- The fixed pivot on the cable side of a robot's shoulder, and of its elbow: 4,000 a year.
- Datum: the seat on the fork's cheek, z = 0, with z toward the moving link.
- Cheek: bore 55 H7, 12.5 deep, with its first 2 widened for an O-ring; six M4 threads on a 67 circle; a pocket 79 across round the seat.
- Moving link: a lip seal for a 55 shaft from z = 14 to 22, then a 50 × 72 × 12 ball bearing from z = 23 to 35, with a 0.5 shim in front of its inner ring.
- The shim presses the bearing inward with up to 400 N.
- A 15 mm cable bundle passes through the middle. Plugs up to 12 × 16 are threaded past it one at a time.
- Worst load: about 11 kN across the bearing for an instant, when the joint hits its end stop.
- The joint swings up to 260°, with grease inside and splashes outside.

Cables first: a 15 mm bundle with a 16 mm plug beside it needs 31 mm, so a 40 mm bore leaves room to feed them through.

Round that bore, one 55 mm diameter does two jobs. In the cheek it centres the stub and closes on the O-ring, and farther in the seal runs on it. At z = 22.5 it steps down to the 50 mm journal, and the step backs the shim. The journal is ground 0.012 over size for a tight inner ring.

That step has to enter the seal, and a relaxed lip is 1 to 2 mm under its 55 mm shaft. A plain 0.5 × 45° bevel would meet it at 54 mm, and could cut it as the stub goes in. A smooth bevel 1 deep and 1.8 long starts at 53 mm, with the journal already centred in the bearing, and still leaves the shim a face 1.5 wide. The full 55 mm runs to z = 20.7, just past the lip at about z = 20. The shim is 55 across with a square edge, so it must not ride in ahead of that bevel: it is stuck centrally on the bearing's inner ring with grease before the seal is pressed in, and the journal's bevelled end, 49 across, finds its 50 mm hole. No grinding wheel leaves a sharp corner between step and journal, and on a rounded one the shim would not lie flat: so the journal has an undercut there, 2 wide and 0.2 deep. It is turned with a nose radius of 0.2 at most, which stays below the journal, and the inner ring still sits on 9 mm.

Strength is no problem. With 11 kN at the middle of the bearing, 16.5 mm from the cheek, the 55 × 40 tube sees 182 N m / 11,760 mm³ = 15 MPa. At the undercut, 6.5 mm from the load, 49.6 × 40 sees 72 N m / 6,910 mm³ = 10 MPa. The steel is chosen for the seal: 42CrMo4 hardens, and a hard ground track resists the lip.

A flange 78 across and 5 thick takes the six M4 screws. The edges of the bore are bevelled at both ends to spare the cables. All of it is round, so it is turned, drilled, hardened and ground.

The model, in FreeCAD:

```python
"""Hollow stub."""

import math
import FreeCAD as App
import Part
from FreeCAD import Vector

LEAD = 0.5  # lead-in chamfer
GAP = 1.5  # between two links
FIT = 0.03
SNUG = 0.012
LIP_BEVEL = (1, 1.8)  # depth and length: smooth, so that the step slips into the seal's lip
UNDERCUT = (0.2, 2)  # depth and width: the grinding wheel runs out here, and the shim lies flat; corner radius 0.2 at most
M4_CLEAR = 4.5
BEARING_BORE, BEARING_WIDTH = 50, 12
SEAL_BORE, SEAL_WIDTH = 55, 8
SHIM_WIDTH = 0.5
BEARING_SUNK = SEAL_WIDTH + 2 * SHIM_WIDTH


def bolt_circle(pcd, count, start):
    turns = [math.radians(start + 360 * k / count) for k in range(count)]
    return [(pcd / 2 * math.cos(t), pcd / 2 * math.sin(t)) for t in turns]


TURRET_FORK = 45.5
SHOULDER_SEAT = 58  # from the middle of the fork to the stub's seat
BOSS_HALF = TURRET_FORK - GAP
STUB_FLANGE, STUB_THICK, STUB_PILOT, STUB_BORE = 78, 5, SEAL_BORE, 40


def revolved(profile):
    """A body of revolution about Z, from (radius, z) points."""
    points = [Vector(r, 0, z) for r, z in profile]
    face = Part.Face(Part.makePolygon(points + points[:1]))
    return face.revolve(Vector(0, 0, 0), Vector(0, 0, 1), 360)


def stub_profile(journal_d, shoulder, end):
    """z = 0 is the flange's seat; the journal looks to +z."""
    bore, flange, pilot, journal = STUB_BORE / 2, STUB_FLANGE / 2, (STUB_PILOT - FIT) / 2, journal_d / 2
    return [
        (bore + 1.5, -STUB_THICK),
        (flange - LEAD, -STUB_THICK),
        (flange, LEAD - STUB_THICK),
        (flange, 0),
        (pilot, 0),
        (pilot, shoulder - LIP_BEVEL[1]),
        (pilot - LIP_BEVEL[0], shoulder),
        (journal - UNDERCUT[0], shoulder),
        (journal - UNDERCUT[0], shoulder + UNDERCUT[1] - 3 * UNDERCUT[0]),
        (journal, shoulder + UNDERCUT[1]),
        (journal, end - 1.5),
        (journal - LEAD, end),
        (bore + 1, end),
        (bore, end - 1),
        (bore, 1.5 - STUB_THICK),
    ]


def screw_holes(points, d, mouth, floor):
    return [Part.makeCylinder(d / 2, floor - mouth, Vector(x, y, mouth)) for x, y in points]


STUB_BEARING = SHOULDER_SEAT - BOSS_HALF + BEARING_SUNK
STUB_PROFILE = stub_profile(BEARING_BORE + SNUG, STUB_BEARING - SHIM_WIDTH, STUB_BEARING + BEARING_WIDTH)

piece = revolved(STUB_PROFILE)
result = piece.cut(screw_holes(bolt_circle(67, 6, 30), M4_CLEAR, -STUB_THICK, 0.5))
Part.show(result)
```
